Between a robot's wrist servo and its plastic hand sits an adapter, 60 a year, that carries the hand and lets it be taken off without touching the servo. From the servo's output face, a 22 mm flange with four M3 threads 8 mm deep on a 15 mm circle and a 6 mm cable bore, the hand begins 4 mm further on with a socket 34.3 mm wide and 17 deep, and has screw holes through its wall on two opposite sides 13 mm from the face, each midway between two of the servo's threads. The forearm's end, which doesn't turn with the hand, lies 2 mm behind the servo's output face, and its shell has an opening of 57 by 56 mm there, whose edge lies at most 29.6 mm from the axis. It passes up to 10 N m of twist and a 2 kg load held 90 mm away.

Threads in the hand's plastic would wear out with every removal, so they belong in this piece. I turn it from 6061.

A recess 1 mm deep centres it on the servo's flange. Four M3 screws with about 2.5 kN of preload each hold 4 x 2,500 x 0.15 x 0.0075 = 11 N m by friction, just above the 10 N m peak. Their heads sit 13 mm from the face in 6 mm counterbores, so M3 x 20 screws reach 7 mm into the 8 mm threads.

The spigot is 34 mm across and 16 long, 1 mm short of the socket's bottom, so the hand seats on the shoulder. That shoulder is a disc 56 mm across and 5 thick, which also closes the opening in the forearm's end to within 1.6 mm, and turns 1 mm clear of it.

Two M3 holes in the spigot's sides take the hand's screws. They stop 7 mm deep, clear of the counterbores, and a 6 mm bore carries the cable on.

The part in CadQuery (millimetres):

```python
"""Wrist ring. z = 0 is the servo's output face, and the hand lies toward -z."""

import cadquery as cq

CLEARANCE = {2: 2.2, 3: 3.4, 4: 4.5, 5: 5.5, 6: 6.6, 8: 9, 10: 11}
CAP_HEAD = {2: 3.8, 3: 5.5, 4: 7, 5: 8.5, 6: 10, 8: 13}  # ISO 4762
LEAD_IN = 0.4
RECESS = 1  # an output flange centres its link this deep

SERVO_FLANGE = 22
SERVO_OUTPUT = (15, 3, 4, 45)  # circle, screw, count, first angle
SERVO_BORE = 6
WRIST_RING, WRIST_SPIGOT, WRIST_SCREW_Z = (56, 5), (34, 16), -13
SCREW_FLOOR = 13


def make_wrist_ring():
    (d, thick), (spigot, length) = WRIST_RING, WRIST_SPIGOT
    circle, screw, count, first = SERVO_OUTPUT

    ring = (
        cq.Workplane("XY", origin=(0, 0, RECESS))
        .circle(d / 2)
        .extrude(-thick)
        .faces(">Z").edges().chamfer(LEAD_IN)
        .faces("<Z").edges().chamfer(1)
    )
    stem = (
        cq.Workplane("XY", origin=(0, 0, RECESS - thick))
        .circle(spigot / 2)
        .extrude(-length)
        .faces("<Z").edges().chamfer(1)
    )
    ring = ring.union(stem)

    # Recess, bore and counterbored screw holes for the servo's output
    ring = ring.faces(">Z").workplane(origin=(0, 0, 0)).hole(SERVO_FLANGE, RECESS)
    ring = ring.faces("<Z").workplane(origin=(0, 0, 0)).hole(SERVO_BORE)
    ring = (
        ring.faces("<Z").workplane(origin=(0, 0, 0))
        .polarArray(circle / 2, first, 360, count)
        .cboreHole(CLEARANCE[screw], CAP_HEAD[screw] + 0.5, thick + length - RECESS - SCREW_FLOOR)
    )

    for side in (1, -1):
        ring = ring.cut(
            cq.Workplane("XZ", origin=(0, side * spigot / 2, WRIST_SCREW_Z))
            .circle(3 / 2)
            .extrude(side * 7)
        )
    return ring


result = make_wrist_ring()
```
